Three identical pins go across a moulded handle lever: one is its pivot, one joins it to two links, and one is caught by the latch. That makes 9,000 a year.

Each goes through 4 mm holes in both side walls of the lever, which are glass-filled polyamide, 4.4 mm thick. Over the walls the lever measures 34.8 mm at the narrowest pin. Nothing may stand out at the sides, and the pin must not creep out, yet a repairer must be able to drive it out with a punch.

The metal parts that turn on the pins have 4.2 mm bores. The hardest case is the pivot: 400 N at each side, acting 2.8 mm inside the wall. The ends can be seen in a black handle, and they get wet.

The pin bends most at the pivot. The wall bears it over the full 4.4 mm, so the arm runs to mid-wall: 400 × (2.8 + 2.2) = 2,000 Nmm. With 4 mm diameter the section modulus is 6.28 mm³, so the stress is 318 MPa. Hardened 420 stainless takes that easily, resists wear from the parts that turn on it, and stands the wet. Blackening hides the ends in the handle.

It is a plain blank from the cold header, 34.5 mm long, so it stays just inside the lever's 34.8 mm. A head or a clip would show, and would stop a punch.

A straight knurl holds it instead. The knurl is 4.2 mm over its crests and covers the last 3.5 mm, so it lies wholly in one 4.4 mm wall and cuts its own grooves in the plastic. It is rolled before hardening. The rest stays smooth for the moving parts. A 0.3 mm chamfer on the plain end leads the pin through the far wall.

The part in build123d (millimetres):

```python
"""Lever pin."""

from build123d import *

PIN_D, KNURL_D, PIN_LEAD = 4, 4.2, 0.3
LEVER_PIN = dict(length=34.5, knurl=3.5)


def turned(*steps, bore=0, start=0):
    """A round piece of (diameter, length) steps up the z axis."""
    with BuildPart(mode=Mode.PRIVATE) as piece:
        for d, length in steps:
            with BuildSketch(Plane.XY.offset(start)):
                Circle(d / 2)
            extrude(amount=length)
            start += length
        if bore:
            Hole(bore / 2)
    return piece.part


def knurled_pin(length, knurl):
    """Hardened, with a straight knurl at its end, drawn over the crests, which cut their own grooves in the plastic."""
    with BuildPart() as pin:
        add(turned((PIN_D, length - knurl), (KNURL_D, knurl)))
        chamfer(pin.edges().group_by(Axis.Z)[0], PIN_LEAD)
    return pin.part


result = knurled_pin(**LEVER_PIN)
```
